A monochromator selects its wavelength by turning a grating: wavelength = 1626 nm x sine of the angle. This part carries the grating and is turned by a linear motor. Datum: pivot axis and the part's underside, at zero angle.

- Pivot: two ball bearings 5 x 9 x 3 mm, 8.8 mm over their outer faces.
- Grating: 20 x 20 x 6 mm, its ruled face on the pivot axis and looking backward, its centre 24.5 mm up.
- Motor: steps of 0.005 mm, travel -2 to +36 mm. It pushes with a flat, round face of 16 mm, centred 49 mm left and 19.5 mm up, against a 4 mm steel pin in this part.
- A return spring pulls backward on a 3 mm pin, 15 mm right.
- Range: 0 to 980 nm, in steps of 0.5 nm or finer; the angle can reach 41.5 degrees.
- Walls: 20 mm in front of the pivot and 61 mm to its left.
- Stray light must be absorbed.
- Quantity: 1,000 a year.

With a flat pusher on a round pin, travel equals arm length times the sine of the angle, so wavelength is proportional to travel. I put the pin 55 mm from the pivot. Then 980 nm lies at 980 x 55 / 1626 = 33.1 mm, within the motor's 36, and one step is 0.15 nm. As the arm turns to its limit, the pin moves from 55 to 41.2 mm left of the pivot and stays on the pusher's face, which spans 41 to 57.

The arm is milled from aluminium 6061-T6 and anodised black. Its three bores are parallel and go right through, so they can be made in one set-up. The body is 8.8 mm thick, which brings a bearing flush with each face.

A 5 mm wall backs the grating, its face 6 mm from the pivot axis, so the ruled face lies on the axis and does not wander as it turns.

The tail ends 19.5 mm from the pivot, with 6 mm corners. At 41.5 degrees it clears the front wall by 1.3 mm; square corners would hit it.

The model, in CadQuery:

```python
"""Sine arm."""

import cadquery as cq


def span(size, middle=0):
    return middle - size / 2, middle + size / 2


PRESS = 0.03  # interference of dowels
BEAM = 34
GRATING = 20
GRATING_T = 6
ARM_Z = 9.5
ARM_T = 8.8
ARM = 55
TAIL = 15
ARM_X = (-ARM - 4.5, TAIL + 4.5)
ARM_Y = (-11, 7)
ARM_R = 6
BEARING_D = 9
ARM_BORE = BEARING_D - 0.01
SINE_PIN = 4


def pad(z, u, v, radius, depth):
    """A rounded rectangle between limits at height z, extruded."""
    return (
        cq.Workplane("XY", origin=(sum(u) / 2, sum(v) / 2, z))
        .rect(u[1] - u[0], v[1] - v[0])
        .extrude(depth)
        .edges("|Z")
        .fillet(radius)
    )


arm = pad(0, ARM_X, ARM_Y, ARM_R, ARM_T).union(
    pad(ARM_T, span(GRATING), (ARM_Y[0], -GRATING_T), 2, BEAM + GRATING / 2 - ARM_Z - ARM_T)
)
for x, d in ((0, ARM_BORE), (-ARM, SINE_PIN - PRESS), (TAIL, 3 - PRESS)):
    arm = arm.cut(cq.Workplane("XY").center(x, 0).circle(d / 2).extrude(ARM_T))

result = arm
```
